Two of these squeeze a steel catch plate in the slip clutch of a robot joint's brake. Each carries a friction lining on one face.

- Shaft: 30 mm, hardened and tempered steel, with a keyway 4 mm wide and 1 mm deep along it. The part must turn with the shaft, yet slide along it as the lining wears.
- Lining: 30.5 mm bore, 38 mm outside, 0.5 mm thick, glued on.
- Back of one ring: a sleeve's end face, 30.1 to 34.5 mm diameter.
- Back of the other: a wave spring, 30.5 to 38 mm diameter, pressing with up to 139 N.
- Friction on the catch plate: 0.3 to 0.4.
- Room: at most 1 mm thick, and inside 48 mm diameter, where a brake pin rises.
- Runs dry at up to 3,800 rpm, with short slips when the brake catches.
- 9,000 a year.

Only the lining may rub, so the ring has to be keyed to the shaft. At a friction of 0.4 the lining drags it with 139 N × 0.4 × 17.1 mm = 0.95 N m. One tab in the keyway takes that as 65 N, on a flank of about 0.8 × 0.8 mm, or some 100 MPa. Hard-rolled 301 strip bears that with a wide margin for the blow when the brake catches, and it doesn't rust under the adhesive.

The strip is 0.8 mm thick, within the 1 mm allowed. Laser cutting gives tab and bore in one pass, and nothing needs bending.

The tab is 3.8 mm wide in the 4 mm keyway and stays 0.1 mm off its floor. The bore is 30.2 mm. With this play the ring slides freely as the lining wears.

Its outside is 38 mm, the same as the lining, so the whole lining is backed.

The model, in build123d:

```python
"""Arm pressure ring. Its tab slides in the shaft's keyway, so that only the linings rub."""

from build123d import *

RUNNING_GAP, BAND_LAP, BAND_SEAT = 0.5, 3, 1  # at each turning seam, a band lies in a groove across the gap
GLIDE_T = 0.5
LAP_MORE = 3
HEAD_SINK = 0.2
PILOT = 3  # the reducer's output in its flange
CARRIER_T, CARRIER_LIP, SEAL_W = 2, 1, 4
CAM_SETBACK = 1.5
CAM_RECESS = 3
CAM_WEB = 6
WAVE_T = 1.8
CLUTCH_WAVES = 3.5
SHIM_T = 1
CLUTCH_LIFT, PRESSURE_T, LINING_T, RING_PLAY = 0.6, 0.8, 0.5, 0.2  # a lined pressure ring on each side of the catch plate
KEYWAY_W, KEYWAY_DEEP = 4, 1  # in the rotor shaft's tail: it drives both pressure rings and the motor encoder's cup
END_PLAY = 0.2  # the cam's thrust lifts the rotor no further: then the bearing's wave spring lies flat
CATCH_LIFT = CLUTCH_LIFT + PRESSURE_T + LINING_T
CATCH_T = 1.2
CATCH_OVER = 0.5
ROD_GAP = 1
BOARD_LIFT, BOARD_T, READER_H = 16, 1.6, 0.9
MOTOR_GAP, JOINT_GAP, MOTOR_SHIM, JOINT_SHIM = 0.5, 0.4, 0.5, 0.8  # the encoders' air gaps, and the middle grade of the shim that sets each
RING_DISC = 1.5
JOINT_RING_H = 7
RING_LIP = 1
TUBE_SEAL_W = 3
GASKET_GAP = 2
LEAD_SLOT = (16, 8)  # passes the motor's plug


class Size:
    """One size of joint. Its frame: the origin where the axes cross, +z toward the cap, +x out of the port."""

    def __init__(s, **sizes):
        vars(s).update(sizes)
        s.r = s.d / 2
        s.front = s.blend + BAND_LAP  # where the next link begins
        s.socket = s.port - s.blend
        s.band_r = s.r - BAND_SEAT
        s.glide_r = s.band_r - GLIDE_T
        s.seam_r = s.band_r - HEAD_SINK
        s.lap = s.socket + LAP_MORE
        s.z_out = -s.front - PILOT
        s.z_web = s.z_out - s.web
        s.z_gear = s.z_out + s.out_len
        s.z_seat = s.z_gear + CARRIER_T
        s.z_nose = s.z_out + CAM_SETBACK + CAM_RECESS + CAM_WEB
        s.z_bearing = s.z_gear + CARRIER_LIP
        s.z_seal = s.z_bearing + s.nose_bearing[2] + s.seal_cone
        s.z_stack = s.z_seal + SEAL_W + 1 + s.winding
        s.z_shoulder = s.z_stack + s.stack
        s.z_wall = s.z_shoulder + s.winding + 1.5
        s.z_slot = s.z_wall - 0.3 - LEAD_SLOT[1] / 2
        s.z_leads = s.z_wall - 3
        s.z_preload = s.z_wall + s.tail_bearing[2]
        s.z_lip = s.z_preload + s.bearing_wave[1] + END_PLAY
        s.z_rear = s.z_preload + s.rear_wall
        s.z_catch = s.z_rear + CATCH_LIFT
        s.z_wave = s.z_catch + CATCH_T + LINING_T + PRESSURE_T
        s.z_clip = s.z_wave + WAVE_T + SHIM_T
        s.z_board = s.z_rear + BOARD_LIFT
        s.z_cup = s.z_board - READER_H - MOTOR_GAP
        s.z_tail = s.z_cup - RING_DISC - MOTOR_SHIM
        s.z_steady = s.z_tail - END_PLAY - s.tube_bearing[2]
        s.z_tube_seal = s.z_steady - RUNNING_GAP - TUBE_SEAL_W
        s.z_ring = s.z_board + BOARD_T + READER_H + JOINT_GAP
        s.z_tube = s.z_ring + JOINT_RING_H - RING_LIP - JOINT_SHIM
        s.z_bracket = s.z_rear + s.cap_post
        s.z_cap = s.top - s.bevel
        s.z_face = s.z_cap - GASKET_GAP
        s.z_rim = s.z_face + s.inset
        s.sleeve_r = s.board_r = s.post_r + 3.5
        s.ear_y = s.solenoid[1] / 2 + 6
        s.rod_aside = CATCH_OVER + ROD_GAP + s.rod_d / 2
        s.clock = 180 + 180 / s.seam_screw[2]  # midway between two screws


ARM_DRIVE = dict(
    kit="Arm", stator_d=70, gap_d=51, rotor_bore=40, winding=5, rim=2, seal_d=47, seal_cone=2.5, shaft_bore=21, cam_pcd=28, cam_screw=(3, 12, 6),
    nose_bearing=(35, 44, 5), tail_bearing=(30, 42, 7), tube_bearing=(17, 26, 5), bearing_names=(6707, 6806, 6803), rear_wall=5,
    bearing_wave=(4, 0.5, 1.4, 40), clutch_d=38, pin_r=27.5, catch_arms=(3, 6, 4), spring_wire=0.3, brake_names=("Solenoid", "Brake spring"),
    solenoid=(30, 16, 14), yoke=1.2, coil_axis=7.9, plunger_d=5.5, rod_d=2, solenoid_screw=(3, 3, 7380), coil=(24, 5), pull=(1.6, 8), solenoid_grams=(24.4, 4.6),
    clip_t=1.5, clip_groove=28.6, clip_lug=5, clip_back=3.5, shim_d=42, post_r=37, cap_screw_r=29,
    tube_d=17, tube_seal_d=23, board_hole=19, board_flat=33, bundle=3.4)
SHOULDER = Size(
    name="Shoulder", own="Arm", d=116, blend=62, port=73, top=78, wall=3.5, bevel=4, cap_d=103, disc_d=90, mouth_d=96, spigot_d=106, seam_screw=(4, 10, 12),
    inset=0, link_screw=(4, 12, 5), link_side=180, cap_finish="#96958f plastic",
    gear=25, gear_d=110, ring_len=22, out_d=85, out_len=34, spline_d=64, gear_pcd=102, gear_screw=(4, 30, 12), out_pcd=77, out_screw=(4, 12, 16),
    web=4, stack=25, cap_post=32, pocket_r=53, jacket=True, motor_nm=1.5, motor_amps=10, motor_wire="AWG16", plug_lead=(41, 45), twist_lead=(243, 226), motor_lead=95, brake_lead=26, crest=12,
    mount_r=26, slack_coil=((0.5, 190, 12), (0.9, 125, 10), (1, 60, 7)),
    ratio=120, gear_mean=140, rated=135, peak=217, speed=150, brake_wave=(CLUTCH_WAVES, 0.5, 4.2, 139), gear_grams=(600, 560, 150), motor_grams=(400, 148), **ARM_DRIVE)


def keyway_floor(s):
    return s.tail_bearing[0] / 2 - KEYWAY_DEEP


s = SHOULDER

with BuildPart() as disc:
    with BuildSketch():
        Circle(s.clutch_d / 2)
        Circle((s.tail_bearing[0] + RING_PLAY) / 2, mode=Mode.SUBTRACT)
        with Locations((keyway_floor(s) + RING_PLAY / 2, 0)):
            Rectangle(2 * KEYWAY_DEEP, KEYWAY_W - RING_PLAY, align=(Align.MIN, Align.CENTER))
    extrude(amount=PRESSURE_T)

result = disc.part
```
